Two of these gears, with an idler between them, carry the tool's twist drive down the leg of a robot's hand, 1:1 and in grease. Each sits on a 20 mm shaft with a key 6 mm wide that stands 1.5 mm out, and bears on the inner ring of a ball bearing, 27 mm across, whose face is the datum. Around that ring lie M4 screw heads on a 68 mm circle, 4 mm high. The idler's axis is 55 mm away; it has 22 teeth of module 2.5, which lie 5 to 19 mm from the datum. Peak torque is 24 N m, at up to about 2,200 rpm. With two in each arm, 6,000 are needed a year.

Ratio and centre distance fix the teeth: 22 of module 2.5 give 55 mm between like gears. At 24 N m the tooth force is 24 / 0.0275 = 870 N. Over a face of 14 mm that bends the root with about 870 / (14 · 2.5 · 0.33) = 75 MPa, which is low for 42CrMo4.

The blank is turned, keyed, hobbed and nitrided. Nitriding hardens the flanks at low heat, so they keep their hobbed size and need no grinding. The teeth are thinned by 0.08 mm for backlash.

A hub 5 mm long and 26.8 mm across touches only the bearing's inner ring, and keeps the teeth off the outer ring, which stands still. The bore is ground to 19.98 mm for a press fit. The keyway, 1.7 mm deep, runs right through.

CAD program (FreeCAD, mm):

```python
"""Leg gear."""

import math
import FreeCAD as App
import Part
from FreeCAD import Vector

Z = Vector(0, 0, 1)
LEAD_IN = 0.5
PRESS = 0.02
BACKLASH = 0.08
KEY_WIDE = 6
KEY_HIGH = 4
KEY_SUNK = 2.5
KEY_PLAY = 0.2
KEYWAY = (KEY_WIDE, KEY_HIGH - KEY_SUNK + KEY_PLAY)  # in a hub: wide, deep

MODULE = 2.5
TEETH = 22
START = 5
END = 19
TIP = MODULE * (TEETH + 2) / 2

LEG_GEAR_BLANK = [(10 - PRESS / 2, 0), (13.4, 0), (13.4, START), (TIP, START), (TIP, END), (10 - PRESS / 2, END)]


def polar(r, angle):
    return Vector(r * math.cos(math.radians(angle)), r * math.sin(math.radians(angle)), 0)


def broken(profile, size=LEAD_IN):
    """A turned profile with its square outer edges chamfered."""
    points = [Vector(x, 0, z) for x, z in profile]
    out = []
    for a, p, b in zip(points[-1:] + points[:-1], points, points[1:] + points[:1]):
        u, v = (p - a).normalize(), (b - p).normalize()
        if u.x * v.z - u.z * v.x > 0.98:
            out += [p - u * size, p + v * size]
        else:
            out.append(p)
    return out


def turn(points):
    face = Part.Face(Part.makePolygon(points + points[:1]))
    return face.revolve(Vector(0, 0, 0), Z, 360)


def flank(module, teeth, backlash):
    """(radius, half the tooth's angle) from root to tip of a 20 degree involute."""
    r = module * teeth / 2
    base, root, tip = r * math.cos(math.radians(20)), r - 1.25 * module, r + module

    def involute(q):
        a = math.acos(min(1, base / q))
        return math.tan(a) - a

    radii = [root] + [base + (tip - base) * k / 4 for k in range(5)]
    return [(q, math.degrees((math.pi * module / 2 - backlash) / (2 * r) + involute(r) - involute(q))) for q in radii]


def gear_outline(module, teeth, backlash=BACKLASH):
    """A tooth stands on +x."""
    side, step, edges = flank(module, teeth, backlash), 360 / teeth, []
    for k in range(teeth):
        rise = [polar(q, k * step - a) for q, a in side]
        fall = [polar(q, k * step + a) for q, a in side]
        following = polar(side[0][0], (k + 1) % teeth * step - side[0][1])
        edges += [
            Part.LineSegment(rise[0], rise[1]).toShape(),
            Part.Arc(rise[1], rise[3], rise[5]).toShape(),
            Part.LineSegment(rise[5], fall[5]).toShape(),
            Part.Arc(fall[5], fall[3], fall[1]).toShape(),
            Part.LineSegment(fall[1], fall[0]).toShape(),
            Part.LineSegment(fall[0], following).toShape(),
        ]
    return Part.Wire(edges)


def hob(module, teeth, start, end):
    toothed = Part.Face(gear_outline(module, teeth)).extrude(Z * (end - start))
    toothed.translate(Z * start)
    return Part.makeCylinder(TIP + 2, end - start, Z * start).cut(toothed)


def key_block(d, start, end, keyway=KEYWAY):
    """A keyway on the +x side of a bore."""
    wide, deep = keyway
    return Part.makeBox(5, wide, end - start, Vector(d / 2 + deep - 5, -wide / 2, start))


gear = turn(broken(LEG_GEAR_BLANK))
gear = gear.cut(hob(MODULE, TEETH, START, END))
gear = gear.cut(key_block(20, 0, END))

result = gear.removeSplitter()
Part.show(result)
```
